- Job: right front leg of a 200 g walking toy. A crank carries it round and a fixed post steadies its top, so that the paw steps.
- Sideways sizes are from the toy's middle plane, outward to the right.
- Crank pin: 4.6 mm, on a 3 mm throw. The leg has the stretch from 19.6 to 24.0 mm, between a link and an 8 mm screw flange.
- Guide post: 4.6 mm, fixed 12 mm above the crank axis. The leg has 19.6 to 22.1 mm there, between an 8 mm spacer and an 8 mm flange.
- Floor: 41.6 mm below the crank axis when the pin is lowest, with a 1 mm cloth sole under the paw.
- A fur sleeve outside leaves 16 mm of depth and 22 mm fore and aft at the paw. A flat cloth panel is glued to the inner side.
- Load: 15 N sideways at the sole. Dry, indoors, 2.25 steps a second.
- 200,000 a year.

The pin moves 3 mm up and down past the fixed post, so their distance runs from 9 to 15 mm. A 4.8 mm wide slot covers that with 0.3 mm spare at each end. The pivot hole is 4.8 mm too.

The leg is one ABS moulding, parted at its flat inner face. The shin and paw are a shell 12 mm deep with 1.8 mm walls, open on that face, so it needs no slides and the cloth panel closes it. The moulding ends 37.6 mm below the pin, which leaves the sole its 1 mm.

The hip plate is 2 mm thick to fit between spacer and flange, and 4 mm at the pivot, where there is more room. The side push gives 15 × 38 = 570 N mm there. Two ribs, 1.7 mm wide and 6.4 mm high over the plate's inner face, run up its edges outside the 8 mm flanges. They keep the stress near 20 MPa, then slope down beside the slot.

CAD program (CadQuery, mm):

```python
"""Right front leg. The origin is on the crank pin's axis at the leg's inner face, 19.8 mm from the toy's middle plane.
x runs to the tail, y is up, and -z points outward to the right."""

import cadquery as cq

SHELL_WALL = 1.8
DRAFT = 1
RIB_DRAFT = 0.6
LEAD_IN = 0.3
PLAY = 0.2  # added to the width of the pivot hole and the slot, and to the slot's reach at each end
BOSS_D = 4.6
FLANGE_D = 8
CRANK = cq.Vector(0, 42)
GUIDE = CRANK + cq.Vector(0, 12)  # the fixed post; only its distance from the crank axis counts here
THROW = 3
LEG_T = 2
HUB_T = 4
FRONT_LEG = 37.6
FRONT_SHIN = [(-6, -7), (-6, -24), (-10, -29), (-10, -FRONT_LEG), (8, -FRONT_LEG), (6, -7)]
SHIN_DEEP, SHIN_R = 12, 3.5
HIP_W, HIP_RIB, HIP_RIB_H, HIP_ROOT = 12.2, 1.7, 6.4, -12


def rounded(points, radius):
    outline = cq.Wire.makePolygon(points, close=True)
    return outline.fillet2D(radius, outline.Vertices())


def bar(y0, y1, width):
    """A round-ended bar from y0 to y1."""
    return cq.Workplane("XY").center(0, (y0 + y1) / 2).slot2D(y1 - y0 + width, width, 90)


def bore(d, depth):
    """A hole with a lead-in at its mouth."""
    return (
        cq.Workplane("XZ")
        .polyline([(0, 0), (d / 2 + LEAD_IN, 0), (d / 2, LEAD_IN), (d / 2, depth), (0, depth)])
        .close()
        .revolve(360, (0, 0, 0), (0, 1, 0))
    )


def shin(points, inset):
    outline = rounded(points, SHIN_R + 0.8)
    if inset:
        outline = outline.offset2D(-inset)[0]
    return (
        cq.Workplane("XY")
        .add(outline)
        .toPending()
        .extrude(SHIN_DEEP - inset, taper=DRAFT)
        .faces(">Z")
        .edges()
        .fillet(SHIN_R - inset)
    )


def hip_ribs(width, top):
    """Along both edges of the hip plate, from the shin to above the pivot, where they slope down to the plate."""
    x, y = (width - HIP_RIB) / 2, (HIP_ROOT + top) / 2
    rise = HIP_RIB_H - LEG_T
    end = LEG_T + 0.5
    above = (
        cq.Workplane("YZ")
        .polyline([(0, end + rise), (2 * top, end - rise), (2 * top, end + rise)])
        .close()
        .extrude(width, both=True)
    )
    return (
        cq.Workplane("XY", origin=(0, 0, LEG_T))
        .pushPoints([(-x, y), (x, y)])
        .rect(HIP_RIB, top - HIP_ROOT)
        .extrude(rise, taper=RIB_DRAFT)
        .cut(above)
    )


def slot(y0, y1, width):
    """Through a hip plate, with a lead-in at its inner face."""
    lead_in = bar(y0, y1, width + 2 * LEAD_IN).extrude(2 * LEAD_IN, taper=45)
    return bar(y0, y1, width).extrude(HUB_T).union(lead_in)


def leg(points, top, pivot, opening):
    """A hollow shin and paw under a ribbed hip plate, which is thicker at its pivot."""
    half = FLANGE_D / 2 + 0.3
    hub = (
        cq.Workplane("XY", origin=(0, 0, LEG_T))
        .rect(2 * (half + 1), 2 * half)
        .extrude(HUB_T - LEG_T, taper=DRAFT)
    )
    return (
        shin(points, 0)
        .union(bar(HIP_ROOT, top, HIP_W).extrude(LEG_T))
        .union(hub)
        .union(hip_ribs(HIP_W, top))
        .cut(shin(points, SHELL_WALL))
        .cut(bore(pivot + PLAY, HUB_T))
        .cut(opening)
        .mirror("XY")
    )


near, far = (GUIDE - CRANK).y - THROW - PLAY, (GUIDE - CRANK).y + THROW + PLAY

result = leg(FRONT_SHIN, far - 1.4, BOSS_D, slot(near, far, BOSS_D + PLAY))
```
